A benchtop laboratory instrument has a housing of 2 mm aluminium sheet. This part closes its front. Heights are from the bench, widths from the middle.

- It closes the end of a wrap 720 mm wide, whose top is at 276 mm with R28 shoulders.
- It hides the front edge of a floor sheet whose underside is at 12 mm.
- A hollow console, 438 mm wide and central, joins its outer face from 12 to 276 mm without a gap.
- A display unit 284 mm wide is fitted into the console from inside the housing. It crosses this wall between heights 65 and 241 mm, and its leads follow.
- A ledge that carries the top deck joins its inner face at 270 to 272 mm.
- Hands touch the outer edges, and the housing is wiped with alcohol.
- 60 a year.

The wall joins only aluminium sheet, so it is the same 5052, 2 mm thick, laser-cut and TIG welded, then powder coated with the housing.

Its outline follows the wrap: 720 mm wide, from 12 to 276 mm, with R28 shoulders. The lower corners have R2.

The outer edge is milled to R1.5 for the hands. That leaves 0.5 mm of square edge at the inner face, where the wrap meets it. Across the console's 438 mm the edge stays square, because a rounded one would leave a groove under the console's weld.

The display passes through a window 390 x 218 mm, from 32 to 250 mm high. That clears the unit by 9 mm above and 33 mm below. It leaves 24 mm of wall inside each side of the console, and 20 mm between the window and the ledge. The window's corners have R8.

The model, in build123d:

```python
"""Case front, drawn lying on its inner face: x is the width from the middle, y the height from the bench, and z points out of the housing."""

import math
from build123d import *

UP = (0, 0, 1)
ON_Z = (Align.CENTER, Align.CENTER, Align.MIN)
CASE_W = 720
CASE_H = 264
SHOULDER_R = 28
SHEET = 2
EDGE_R = 1.5  # blend along the welded corners
FOOT_H = 12
TOP = FOOT_H + CASE_H
FRONT_WINDOW = (390, 218, (0, 141))  # width, height and middle of the opening behind the console
CONSOLE_W = 438


def outline(corners):
    """A flat shape through corners (x, y) or (x, y, radius)."""
    points, ends = [Vector(corner[:2]) for corner in corners], []
    for k, (corner, point) in enumerate(zip(corners, points)):
        back, on = (points[k - 1] - point).normalized(), (points[(k + 1) % len(points)] - point).normalized()
        run = corner[2] / math.tan(math.radians(back.get_angle(on)) / 2) if len(corner) > 2 else 0
        ends.append((point + back * run, point + on * run, -back))
    with BuildSketch(mode=Mode.PRIVATE) as shape:
        with BuildLine():
            for (start, end, way), (following, _, _) in zip(ends, ends[1:] + ends[:1]):
                if (end - start).length > 1e-6:
                    TangentArc(start, end, tangent=way)
                if (following - end).length > 1e-6:
                    Line(end, following)
        make_face()
    return shape.sketch


def wall_outline(left=-CASE_W / 2):
    """A wall of the case, or what lies to the right of left."""
    x, whole = CASE_W / 2, left == -CASE_W / 2
    return outline([(left, FOOT_H, *[2] * whole), (x, FOOT_H, 2), (x, TOP, SHOULDER_R), (left, TOP, *[SHOULDER_R] * whole)])


def cut_window(window):
    width, height, middle = window
    extrude(Pos(middle) * outline([(a * width / 2, b * height / 2, 8) for a, b in ((-1, -1), (1, -1), (1, 1), (-1, 1))]), SHEET, dir=UP, mode=Mode.SUBTRACT)


with BuildPart() as wall:
    extrude(wall_outline(), SHEET, dir=UP)
    fillet(wall.edges().group_by(Axis.Z)[-1], EDGE_R)
    with Locations((0, FOOT_H + CASE_H / 2)):
        Box(CONSOLE_W, CASE_H, SHEET, align=ON_Z)  # square-edged where the console is welded on
    cut_window(FRONT_WINDOW)

result = wall.part
```
